Design the rear cover that shields a servo motor's encoder and lets its signal lead out toward the shaft end. Take z = 0 as the cover's seat, held 1 mm off the 80 mm square, corner-fluted housing for a gasket. A 67.8 mm pilot rises to z = 1.5, M4 heads of 7 mm to z = 3 at (22, 35.6) and each quarter turn, and M3 threads wait at (-22, 35.6) and each quarter turn. The 38 mm encoder's socket, 14 mm wide, reaches z = 17.2, and its wires loop at 27.5 mm radius. The 6.5 mm lead leaves on the +Y side through a 24 x 15 mm lid with two M2.5 screws 16.5 mm apart; a clamp crimped on it, 12 mm over its ears, must take pull and twist. IP65, 110 °C, up to 25 mm high, 30,000 a year.

The cover is die-cast in A380, because it combines thin walls, pockets and an outlet that would be costly to mill. It is 21 mm high. A 2 mm crown gives the encoder's socket 1.3 mm of air under a 2.5 mm roof.

The lead leaves through a wedge whose face slopes by 30°. That face looks toward the open side of the cover, so the die needs no undercut there. The 7 mm hole passes the lead but not its clamp, which therefore stops a pull. Two ribs beside the clamp's ears stop a twist.

Four feet 1 mm high set the gasket's thickness. The M3 heads sit on tabs 3.5 mm thick, so M3 x 12 screws reach 7.5 mm into the housing. Pockets 5 mm deep cover the M4 heads.

The weak spot is under the wedge: the room for the lead leaves a sealing land of only 1.5 mm, which the IP65 test must prove.

CAD program (CadQuery, mm):

```python
"""Encoder cover."""

import math
import cadquery as cq

FRAME = 80
HALF = FRAME / 2
FLUTE_EDGE, FLUTE_ROOT, FLUTE_R, EDGE_R = 25.6, 26.2, 7.5, 2.5
REAR_AT = 120
COVER_AT = 121
LENGTH = 142
SCREW_ALONG, SCREW_OUT = 22, 35.6
BODY_SCREWS = [(SCREW_ALONG, SCREW_OUT), (-SCREW_OUT, SCREW_ALONG), (-SCREW_ALONG, -SCREW_OUT), (SCREW_OUT, -SCREW_ALONG)]
COVER_SCREWS = [(-x, y) for x, y in BODY_SCREWS]
CAST_R = 0.8
PITCH = {2: 0.4, 2.5: 0.45, 3: 0.5, 4: 0.7, 5: 0.8}
CLEAR = {2: 2.4, 2.5: 2.9, 3: 3.4, 4: 4.3}
DRILL_POINT = 140
MOUTH = 0.4  # a tapped hole's countersink, over the thread's diameter
COVER_PILOT_D = 68
COVER_L, COVER_CROWN, COVER_EDGE_R, COVER_DRAFT = LENGTH - COVER_AT, 2, 1.2, 1
CROWN_FOOT_D, CROWN_D = 70, 46
COVER_WALL, COVER_FLOOR, BAY_W = 3, 2.5, 29
COVER_TAB, HEAD_POCKET, RELIEF_R = 3.5, 5, 4.2
LOBE_CORE_D, LOBE_CORE_R, LOBE_CORE_ANGLE = 5.5, 41, 59.3
COVER_GAP = COVER_AT - REAR_AT
COVER_STOP_D = 6.4
WEDGE_W, WEDGE_FOOT, WEDGE_SLOPE, WEDGE_PEAK, WEDGE_BACK = 24, 40.5, 30, 14, 43.5
LID_L = 15
LID_SCREW_PITCH = 16.5
LID_TAP = 4.2
WEDGE_HOLE, WEDGE_ROOM_W, WEDGE_ROOM_TOP = 7, 20, 38.5
SIGNAL_CLAMP_DEPTH, STOP_RIB_X, STOP_RIB_T, STOP_RIB_FOOT = 8, 5.2, 2.4, 34.5  # the clamp's ears lie between roof and two ribs
CLAMP_PLAY = 0.2
EAR_T = 2.4


def polar(r, angle):
    return (r * math.cos(math.radians(angle)), r * math.sin(math.radians(angle)))


def slope(angle):
    return math.tan(math.radians(angle))


def outline(points):
    """A closed polygon; a third number rounds that corner."""
    corners = [p[:2] for p in points]
    sketch = cq.Sketch().polygon(corners + corners[:1])
    for x, y, *radius in points:
        if radius:
            sketch = sketch.vertices(cq.selectors.NearestToPointSelector((x, y, 0))).fillet(radius[0]).reset()
    return sketch


def tapped_hole(d, depth):
    """A countersunk hole from z = 0 down, with the drill's point under it."""
    drill, drilled = d - PITCH[d], depth + 2 * PITCH[d]
    return (
        cq.Workplane("XZ")
        .polyline([
            (0, 0), ((d + MOUTH) / 2, 0), (d / 2, -MOUTH / 2), (d / 2, -depth), (drill / 2, -depth),
            (drill / 2, -drilled), (0, -drilled - drill / 2 / slope(DRILL_POINT / 2))])
        .close()
        .revolve(360, (0, 0, 0), (0, 1, 0))
    )


def fluted_outline():
    """The body's section: a square whose corner flutes clear the mounting bolts."""
    quarter = [(HALF, FLUTE_EDGE, EDGE_R), (FLUTE_ROOT, FLUTE_ROOT, FLUTE_R), (FLUTE_EDGE, HALF, EDGE_R)]
    points = []
    for _ in range(4):
        points += quarter
        quarter = [(-y, x, r) for x, y, r in quarter]
    return outline(points)


COVER_SIDE = COVER_L - COVER_CROWN
LID_PLANE = cq.Plane(
    (0, WEDGE_FOOT + polar(LID_L / 2, WEDGE_SLOPE)[1], polar(LID_L / 2, WEDGE_SLOPE)[0]),
    (1, 0, 0), (0, *polar(1, -WEDGE_SLOPE)))


def screw_reliefs(screws):
    """Room round four screw heads, open to the side and to the flute."""
    return (
        cq.Sketch()
        .push([(x + math.copysign(4, x), y + math.copysign(4, y)) for x, y in screws])
        .rect(2 * RELIEF_R + 8, 2 * RELIEF_R + 8)
        .reset()
        .vertices()
        .fillet(RELIEF_R)
        .reset()
    )


def cover_room():
    """Round for the pilot, with four bays that keep the wall even, and a channel under the wedge."""
    bay_l = FRAME - 2 * COVER_WALL
    bays = (
        cq.Sketch()
        .rect(bay_l, BAY_W)
        .rect(BAY_W, bay_l)
        .clean()
        .vertices(">X or <X or >Y or <Y")
        .fillet(2)
        .reset()
        .circle(COVER_PILOT_D / 2 + 0.1)
        .clean()
        # the corners where the bays leave the round
        .vertices(">>X[-3] or <<X[-3] or >>Y[-3] or <<Y[-3]")
        .fillet(1.5)
        .reset()
    )
    room = (
        cq.Workplane("XY")
        .placeSketch(bays)
        .extrude(COVER_SIDE - COVER_FLOOR, taper=2.5)
        .faces(">Z").edges().fillet(CAST_R)
    )
    channel = (
        cq.Workplane("XY", origin=(0, WEDGE_ROOM_TOP / 2, 0))
        .placeSketch(cq.Sketch().rect(WEDGE_ROOM_W, WEDGE_ROOM_TOP).vertices().fillet(2).reset())
        .extrude(COVER_L - COVER_FLOOR, taper=2.2)
        .faces(">Z").edges().fillet(CAST_R)
    )
    crown = cq.Solid.makeCone(
        CROWN_FOOT_D / 2 - 3, CROWN_D / 2, COVER_CROWN, cq.Vector(0, 0, COVER_SIDE - COVER_FLOOR))
    return room.union(channel).union(cq.Workplane(obj=crown)).cut(stop_ribs())


def wedge_plan():
    """The outlet wedge seen from above, drafted toward the rear."""
    front, rear = WEDGE_W / 2, WEDGE_W / 2 - COVER_L * slope(COVER_DRAFT)
    return outline([(-front, 0), (front, 0), (rear, COVER_L), (-rear, COVER_L)])


def stop_ribs():
    """Two ribs under the wedge; their sloping ends keep the signal lead's clamp from turning."""
    _, y, z = LID_PLANE.toWorldCoords((0, -EAR_T / 2 - CLAMP_PLAY, 0)).toTuple()
    top, foot = ((height, z + (y - height) * slope(WEDGE_SLOPE)) for height in (WEDGE_ROOM_TOP + 0.5, STOP_RIB_FOOT))
    floor = COVER_L - COVER_FLOOR + 0.5
    rib_l = 2 * (top[0] - foot[0])
    plan = (
        cq.Sketch()
        .push([(0, -STOP_RIB_X), (0, STOP_RIB_X)])
        .rect(rib_l, STOP_RIB_T)
        .reset()
        .vertices()
        .fillet(CAST_R)
        .reset()
    )
    # YX looks down: the ribs hang from the floor
    ribs = (
        cq.Workplane("YX", origin=(0, STOP_RIB_FOOT - 0.5 + rib_l / 2, floor))
        .placeSketch(plan)
        .extrude(floor - top[1], taper=3)
    )
    side = (
        cq.Workplane("YZ")
        .polyline([top, foot, (foot[0] - 2, foot[1]), (foot[0] - 2, floor), (top[0], floor)])
        .close()
        .extrude(WEDGE_W, both=True)
    )
    return ribs.intersect(side)


def head_pockets():
    """Room for the heads of the body screws, which lie under the cover; the lobes behind them are cored out."""
    pockets = cq.Workplane("XY").placeSketch(screw_reliefs(BODY_SCREWS)).extrude(HEAD_POCKET, taper=4)
    cores = (
        cq.Workplane("XY", origin=(0, 0, HEAD_POCKET))
        .polarArray(LOBE_CORE_R, LOBE_CORE_ANGLE, 360, 4)
        .circle(LOBE_CORE_D / 2)
        .extrude(COVER_SIDE - COVER_FLOOR - HEAD_POCKET, taper=3)
    )
    return pockets.union(cores)


def encoder_cover_casting():
    peak = WEDGE_FOOT + WEDGE_PEAK * slope(WEDGE_SLOPE)
    wedge = (
        cq.Workplane("YZ")
        .placeSketch(outline([
            (CROWN_D / 2 - 5, 0), (WEDGE_FOOT, 0), (peak, WEDGE_PEAK, 1.5), (WEDGE_BACK, COVER_L, 1),
            (CROWN_D / 2 - 5, COVER_L)]))
        .extrude(WEDGE_W, both=True)
        .intersect(cq.Workplane("XZ").placeSketch(wedge_plan()).extrude(FRAME, both=True))
    )
    crown = cq.Solid.makeCone(CROWN_FOOT_D / 2, CROWN_D / 2, COVER_CROWN, cq.Vector(0, 0, COVER_SIDE))
    reliefs = (
        cq.Workplane("XY", origin=(0, 0, COVER_TAB))
        .placeSketch(screw_reliefs(COVER_SCREWS))
        .extrude(COVER_L, taper=-1.5)
    )
    # Four feet stop the screws at the gasket's working thickness
    foot = cq.Solid.makeCone(
        COVER_STOP_D / 2, COVER_STOP_D / 2 - COVER_GAP * slope(10), COVER_GAP,
        cq.Vector(0, 0, 0), cq.Vector(0, 0, -1))
    feet = cq.Workplane("XY").pushPoints(COVER_SCREWS).eachpoint(lambda loc: foot.moved(loc), True)
    return (
        cq.Workplane("XY")
        .placeSketch(fluted_outline())
        .extrude(COVER_SIDE, taper=COVER_DRAFT)
        .faces(">Z").edges().fillet(COVER_EDGE_R)
        .union(cq.Workplane(obj=crown))
        .union(wedge)
        .cut(cover_room())
        .cut(reliefs)
        .cut(head_pockets())
        .union(feet)
    )


lid_tap = tapped_hole(2.5, LID_TAP).val()
lid_taps = (
    cq.Workplane(LID_PLANE)
    .rarray(LID_SCREW_PITCH, 1, 2, 1)
    .eachpoint(lambda loc: lid_tap.moved(loc), True)
)

cover = (
    encoder_cover_casting()
    .copyWorkplane(cq.Workplane("XY", origin=(0, 0, COVER_TAB)))
    .pushPoints(COVER_SCREWS)
    .hole(CLEAR[3], COVER_TAB + COVER_GAP)
    .cut(lid_taps)
    .copyWorkplane(cq.Workplane(LID_PLANE))
    .pushPoints([(0, 0)])
    .cskHole(WEDGE_HOLE, WEDGE_HOLE + MOUTH, 90, SIGNAL_CLAMP_DEPTH + 2)
)

result = cover
```
